Cables climb the inside of a machine hood next to its corner posts, one run at the front and one at the back. Design what they are tied to.

The post is steel, 100 mm wide, and its flat inner face is the datum. The middle of the cable bundle runs upright, 38 mm in front of that face. The thickest bundle is a 27 mm conduit with four 16 mm² wires, about 1 kg per metre; the others are 16 mm or less. Ties are wanted every 100 mm, from 820 to 1720 above the floor. A fitter threads them by hand after the frame is painted, so both ends of a tie must be within reach. At the front, a cover sheet stands 108 mm from the post.

The strips stay in the hood for good and see only light dust. Two per machine, 400 a year.

A plate flat on the post would leave no room to pass a tie behind it. So this strip stands on edge, welded to the post along one long side, and the fitter can reach both of its faces. It is cut flat from 3 mm DC01 and needs no bends; it is powder coated with the frame.

The strip is 960 mm long, for ten rows of slots 100 mm apart with 30 mm beyond the first and last. It is 70 mm wide, which leaves 38 mm to the front cover sheet.

Each slot is 8 x 4 mm. Two of them stand 14 mm either side of the bundle's middle, so a tie closes snugly round the 27 mm conduit and still pulls a thinner bundle against the plate. The slot nearest the post ends 22 mm from it, which leaves room for fingers. A third slot in each row lies 10 mm outside the outer one.

CAD program (CadQuery, mm):

```python
"""Long cable strip, drawn lying flat.

The cables run along x, on the face z = 0. The middle of the bundle is y = 0, and the post's face lies at y = 38.
"""

import cadquery as cq


def row(count, step, centre=0):
    return [centre + step * (k - (count - 1) / 2) for k in range(count)]


TIE_SLOT = (8, 4)
TRAY_T = 3
HOOD_Y = 835
SKIN = 2
TUBE = 40
LINING_Y = HOOD_Y - SKIN
STRIP_Y = 755
STRIP_W = 70
STRIP_PITCH = 100
LONG_STRIP = (10, 1270)


def tie_slots(seats, across):
    """Solids that cut the slots for cable ties: at each x in seats, one slot at each y in across."""
    return (
        cq.Workplane("XY")
        .pushPoints([(x, y) for x in seats for y in across])
        .rect(*TIE_SLOT)
        .extrude(TRAY_T, both=True)
    )


ties = LONG_STRIP[0]

root = LINING_Y - TUBE - STRIP_Y
strip = (
    cq.Workplane("XY", origin=(0, root - STRIP_W, -TRAY_T))
    .box(ties * STRIP_PITCH - 40, STRIP_W, TRAY_T, centered=(True, False, False))
    .cut(tie_slots(row(ties, STRIP_PITCH), (-24, -14, 14)))
)

result = strip
```
